The crane's hand control, 65 mm wide and 55 mm deep, rides in an open-topped pocket on a lifter's handlebar, and this part forms the pocket's back and both sides. With the back's outer face and the pocket's underside as datum, a 25 mm steel bar touches the back 69 mm up; the floor and front are one folded sheet, 1.9 mm thick and 76 mm wide, whose front panel starts 66.1 mm from the back face and rises to 131 mm, with an inner bend radius of 2 mm. It carries only the control's weight and some knocks, outdoors, in 300 lifters a year.

Back and sides in one piece means a channel: one laser-cut blank and two folds, with no tool to pay for. DC01 sheet of 1.9 mm folds cleanly, matches the front piece and is thick enough to weld to the bar.

The channel is 76 mm wide outside, flush with the front piece, and so 72.2 mm inside. Its sides end where the front panel starts, which leaves 64.2 mm of depth. The control drops in with 7 mm to spare across and 9 mm in depth.

It starts 1.9 mm up, on top of the floor, and ends level with the front at 131 mm. The lower front corners of both sides are cut off at 45 degrees, because the front piece's inner bend would otherwise hold them off.

The part in CadQuery (millimetres):

```python
"""Holder body."""

import cadquery as cq

SHEET = 1.9
HOLDER_W = 76
HOLDER_DEPTH = 68
HOLDER_H = 131
HOOD_R = 2

t = SHEET
base = cq.Workplane("XY", origin=(0, t - HOLDER_DEPTH, t))

# Inside of the bent sheet, open to the front, top and bottom
inside = (
    base.box(HOLDER_W - 2 * t, HOLDER_DEPTH - 2 * t, HOLDER_H - t, centered=(True, False, False))
    .edges("|Z and >Y")
    .fillet(HOOD_R)
)

# Sloped cut across the lower front corners
corner = (
    cq.Workplane("YZ")
    .polyline([(-HOLDER_DEPTH, 0), (6 - HOLDER_DEPTH, 0), (-HOLDER_DEPTH, 6)])
    .close()
    .extrude(HOLDER_W, both=True)
)

result = (
    base.box(HOLDER_W, HOLDER_DEPTH - t, HOLDER_H - t, centered=(True, False, False))
    .edges("|Z and >Y")
    .fillet(HOOD_R + t)
    .cut(inside)
    .cut(corner)
)
```
